This shaft carries the rotor of a 750 W servo motor and drives a belt pulley. Stations are in mm from the mounting face, positive into the motor.

- Pulley: 19 h6, from -35 to a stop at -5.5. Key 6 x 6 x 22, DIN 6885 A, centred at -21. M6 thread in the end, 15 deep.
- Seal against coolant: 20 mm lip, running at about -3.
- Front bearing: 20 x 47 x 14, from 4 to 18, inner ring 28.6 outside, fitted from the pulley's end and held both ways with a 1.2 mm circlip, DIN 471.
- Rotor: sheets of 22 mm bore from 28 to 83, with a 1.5 mm plate at each end. A tab in the sheets, 2.46 wide, reaches in to radius 10.3 and sets their angle.
- Rear bearing: 15 x 35 x 11, from 95.5.
- Sensor hub: 8 mm bore, stopping on the shaft's end at 118; M3 set screw at 115.5.
- Loads: 200 N across at -21, 7.16 N m, 5,000 rpm.
- 20,000 a year.

Stresses are low. Bending peaks under the front bearing at 200 x 32 / 785 = 8 MPa. Torsion at the keyway, taken as a 15.5 mm round, is about 10 MPa. Plain C45 is enough, and it can be induction-hardened where the seal runs. The shaft is turned from bar and ground between centres.

The diameters fall away from a 26 mm collar at 18 to 26.5. It stops the front bearing on one side and the rotor's end plate on the other, and stays below the inner ring's 28.6 mm.

The front bearing has to pass over the seal's track, so that track is ground to 19.96 mm, just under the 20.01 mm journal, and is not scored. The rotor seat is knurled to 22.08 mm to grip the 22 mm bores, and a 2.5 mm groove along it takes the tab. The tail has a flat for the set screw, which fixes the sensor hub's angle.

CAD program (CadQuery, mm):

```python
"""Shaft."""

import math
import cadquery as cq

CHAMFER = 0.5
STACK_Z = 28
STACK_L = 55
FRONT_BEARING, FRONT_BEARING_Z = (20, 47, 14, 28.6), 4  # 6204, fixed
REAR_BEARING, REAR_BEARING_Z = (15, 35, 11, 21.4), 95.5  # 6202, floating
CLIP_GROOVE_D = 19
CLIP_GROOVE_W = 1.3
SHAFT_D, SHAFT_L = 19, 35
STEP_Z = -5.5  # the pulley stops here, 1 clear of the part that holds the seal, which ends at -4.5
KEY_W, KEY_L, KEY_Z, KEYWAY_DEPTH = 6, 22, -21, 3.5  # DIN 6885 A
END_THREAD, END_CENTRE_D = 15, 9.6  # M6 in a 60 degree centre, DIN 332 D
COLLAR_D, SEAT_D, NECK_D, TAIL_D, TAIL_Z = 26, 22, 20, 8, 118
SEAL_TRACK_D = 19.96  # the front bearing passes over it without scoring it
TAIL_FLAT_Y, TAIL_FLAT_L, CENTRE_D, KNURL_RISE = 3.5, 5.5, 3.2, 0.08
BEARING_GRIP = 0.01
TAB_W = 2.5
TAB_Y = 10.2
PLATE_T = 1.5
THREADS = {2.5: (0.45, 2.05, 2.9), 3: (0.5, 2.5, 3.4), 4: (0.7, 3.3, 4.5), 6: (1, 5, 6.6), 10: (1, 9, 11)}
STACK_END_Z = STACK_Z + STACK_L
COLLAR_Z = FRONT_BEARING_Z + FRONT_BEARING[2]
SEAT_Z, SEAT_END_Z = STACK_Z - PLATE_T, STACK_END_Z + PLATE_T + CHAMFER
JOURNAL_END_Z = REAR_BEARING_Z + REAR_BEARING[2] + CHAMFER


def tan(degrees):
    return math.tan(math.radians(degrees))


def turned(points, z=0):
    """A round feature from its half section (radius, height above station z)."""
    return cq.Workplane("XZ", origin=(0, 0, z)).polyline(points).close().revolve(360, (0, 0, 0), (0, 1, 0))


def tap_depths(size, usable):
    """How deep the tap and the drill go for this much usable thread."""
    pitch = THREADS[size][0]
    return usable + pitch, usable + 3 * pitch


def tapped(size, usable, z):
    """A blind tapped hole with its drill point, from station z up."""
    tap, drill = tap_depths(size, usable)
    core = THREADS[size][1] / 2
    return turned([(0, 0), (size / 2, 0), (size / 2, tap), (core, tap), (core, drill), (0, drill + core * tan(20))], z)


def ring(outer_d, inner_d, z, height):
    return cq.Workplane("XY", origin=(0, 0, z)).circle(outer_d / 2).circle(inner_d / 2).extrude(height)


def on_top(y, z=0):
    """A level plane at height y over the shaft's axis, at station z; its own y points to the pulley's end."""
    return cq.Workplane(cq.Plane(origin=(0, y, z), xDir=(1, 0, 0), normal=(0, 1, 0)))


def shaft_steps():
    """Diameter, from, to: output end, seal track with front journal, collar, knurled seat, neck, rear journal, encoder tail."""
    return [(SHAFT_D, -SHAFT_L, STEP_Z), (FRONT_BEARING[0] + BEARING_GRIP, STEP_Z, COLLAR_Z), (COLLAR_D, COLLAR_Z, SEAT_Z), (SEAT_D + KNURL_RISE, SEAT_Z, SEAT_END_Z),
            (NECK_D, SEAT_END_Z, REAR_BEARING_Z), (REAR_BEARING[0] + BEARING_GRIP, REAR_BEARING_Z, JOURNAL_END_Z), (TAIL_D - 0.02, JOURNAL_END_Z, TAIL_Z)]


def shaft_outline(steps):
    """The steps with a lead-in on each, from the output end to the tail."""
    points = []
    for d, start, end in steps:
        r, c = d / 2, 0.2 if start == STEP_Z else 0.4
        points += [(r - c, start), (r, start + c)] if start <= COLLAR_Z else [(r, start)]
        points += [(r, end - c), (r - c, end)] if end >= SEAT_Z else [(r, end)]
    return points


clip_groove = ring(COLLAR_D, CLIP_GROOVE_D, FRONT_BEARING_Z, -CLIP_GROOVE_W)
seal_track = ring(COLLAR_D, SEAL_TRACK_D, STEP_Z, FRONT_BEARING_Z - CLIP_GROOVE_W / 2 - STEP_Z)
keyway = on_top(SHAFT_D / 2 - KEYWAY_DEPTH, KEY_Z).slot2D(KEY_L, KEY_W, 90).extrude(KEY_W)
tab_groove = (
    on_top(TAB_Y, (STACK_Z + SEAT_END_Z) / 2)
    .slot2D(SEAT_END_Z - STACK_Z + TAB_W, TAB_W, 90)
    .extrude(TAB_W)
)
tail_flat = on_top(TAIL_FLAT_Y, TAIL_Z).rect(TAIL_D, 2 * TAIL_FLAT_L).extrude(TAIL_D / 2)

shaft = (
    turned([(0, END_CENTRE_D / 2 / tan(30) - SHAFT_L), (END_CENTRE_D / 2, -SHAFT_L), *shaft_outline(shaft_steps()),
            (CENTRE_D / 2, TAIL_Z), (0, TAIL_Z - CENTRE_D / 2 / tan(30))])
    .cut(clip_groove)
    .cut(seal_track)
    .cut(keyway)
    .cut(tab_groove)
    .cut(tapped(6, END_THREAD, -SHAFT_L))
    .cut(tail_flat)
)

result = shaft
```
